A painted aluminium skirt, 3 mm thick, runs round the foot of a warehouse carrier. Eight small pieces hold it to the base plate, 2,400 a year.

- Base plate: steel, top face 27.9 mm above the floor. Its M5 threads lie in pairs 34 mm apart, 20 mm inward of the skirt's inner face where that is flat, and 21 mm inward of the middle of each curved place.
- Skirt: upright. At four places it is flat; at four it curves with an inner radius of 467 mm. The same piece must serve both.
- Load: a person pushing the carrier presses on the skirt with up to 200 N, 68 mm above the base plate. One piece may have to take it all.
- The skirt's place varies by about 0.5 mm, which the joint must absorb.
- The piece is painted together with the skirt. Dry indoor use.

An angle does the job: one leg on the plate, one against the skirt. It is laser cut from 5 mm 5052 and bent once with an inside radius of 8. The alloy welds to the skirt and takes the same paint.

The width of 60 spreads the load. A push of 200 N at 68 mm gives 13.6 N m. The weakest section runs through the screw holes, where in 3.04 mm sheet 48 x 3.04² / 6 = 74 mm³ would make that 184 N/mm², just below the unwelded alloy's yield of about 190. But welding softens the sheet to a yield of about 90 for some 25 mm around, which takes in the bend. There 60 x 3.04² / 6 = 92 mm³ would make it 147 N/mm², and the push would bend the piece for good. So the sheet is 5 mm thick, and the bend's inside radius 8, as 5 mm of this alloy may crack at 3: 48 x 5² / 6 = 200 mm³ brings even the section through the holes down to 68 N/mm². On the curved places a flat leg of this width stands off by only 1 mm in the middle, which the weld can bridge.

The upright leg is 30 high. The foot is 28 long and has two holes of 6 for the M5 screws, so the skirt can shift by 0.5 each way before they are tightened. The bend ends 13 from the upright leg's outer face, so the screws' heads, 8.5 wide, sit on the flat. The holes' edges are only 4 from the bend, which would pull them out of shape, so they are drilled after bending.

The model, in FreeCAD:

```python
"""Skirt tab. An angle that holds the skirt to the base plate. Here y points up from the plate's top face, and z outward from the upright leg's outer face."""

import math

import FreeCAD as App
import Part
from FreeCAD import Vector

TAB_T = 5  # bears the push even where welding softens the sheet
TAB_BEND = 8  # inside radius; much tighter, this sheet may crack
TAB_W = 60
TAB_HOLE = 20
TAB_SCREW = 17
BOTH = (-1, 1)


def bend_point(r, angle):
    """The point of the bend at a radius of r, at an angle from +y towards +z."""
    c = TAB_BEND + TAB_T
    a = math.radians(angle)
    return Vector(-TAB_W / 2, c + r * math.cos(a), -c + r * math.sin(a))


# The section of the sheet, bent to an inside radius of TAB_BEND
x = -TAB_W / 2
foot_outer = Vector(x, 0, -TAB_HOLE - 8)
foot_inner = Vector(x, TAB_T, -TAB_HOLE - 8)
top_outer = Vector(x, 30, 0)
top_inner = Vector(x, 30, -TAB_T)
outer = [bend_point(TAB_BEND + TAB_T, a) for a in (180, 135, 90)]
inner = [bend_point(TAB_BEND, a) for a in (90, 135, 180)]

section = Part.Wire([
    Part.LineSegment(foot_outer, outer[0]).toShape(),
    Part.Arc(*outer).toShape(),
    Part.LineSegment(outer[2], top_outer).toShape(),
    Part.LineSegment(top_outer, top_inner).toShape(),
    Part.LineSegment(top_inner, inner[0]).toShape(),
    Part.Arc(*inner).toShape(),
    Part.LineSegment(inner[2], foot_inner).toShape(),
    Part.LineSegment(foot_inner, foot_outer).toShape(),
])
tab = Part.Face(section).extrude(Vector(TAB_W, 0, 0))

for k in BOTH:
    tab = tab.cut(Part.makeCylinder(6 / 2, 4 * TAB_T, Vector(k * TAB_SCREW, -2 * TAB_T, -TAB_HOLE), Vector(0, 1, 0)))

result = tab
Part.show(result)
```
